- A quadcopter's arm is a carbon tube, 16 mm outside and 14 mm inside, sawn square. This part finishes each end.
- It keeps three silicone motor leads, each about 2.5 mm thick, off the sawn edge while the arm vibrates.
- It also locates the tube lengthwise. The tube's end lies flush with the flat face of a metal clamp whose bore is 16 mm, and the part must stop on that face.
- Datum: the tube's end face. Beyond it there is at least 3 mm of free room.
- The clamp's friction carries the flight loads. The part only takes the fitter's pull while the clamp is still loose.
- Dry, sandy, warm.
- 80 a year.

Two jobs meet here: a smooth mouth for the leads and a stop for the tube. A small PETG print does both.

The rim is 18 mm across and 1 mm thick. It stands 1 mm proud of the tube all round, enough to catch the face round the 16 mm bore. The spigot is 13.8 mm across and 5 mm long, which leaves 0.1 mm a side for glue in the 14 mm tube. Its tip has a small lead-in.

The 11.2 mm bore leaves a 1.3 mm wall. Three 2.5 mm leads bundle to about 5.4 mm, so they pass easily. The bore's outer edge has a 0.8 mm chamfer where the leads bend out of the tube. The part prints standing on its rim without support.

The part in OpenSCAD (millimetres):

```openscad
// Tube ferrule. The tube's end lies on z = 0.

$fn = 96;

edge = 0.4; // broken edges and lead-ins
tube_d = 16;
tube_wall = 1;
ferrule_l = 5; // keeps the motor leads off the tube's sawn edge
ferrule_bore = 11.2;
ferrule_play = 0.2;
ferrule_rim = 1; // the rims stop on the clamps at the tube's two ends, and so set the arm's length
ferrule_rim_d = 18;

module ferrule() {
    bore_r = ferrule_bore / 2;
    plug_r = (tube_d - ferrule_play) / 2 - tube_wall;

    rotate_extrude()
        polygon([
            [bore_r + 2 * edge, -ferrule_rim],
            [ferrule_rim_d / 2, -ferrule_rim],
            [ferrule_rim_d / 2, 0],
            [plug_r, 0],
            [plug_r, ferrule_l - edge / 2],
            [plug_r - edge / 2, ferrule_l],
            [bore_r, ferrule_l],
            [bore_r, -ferrule_rim + 2 * edge]
        ]);
}

ferrule();
```
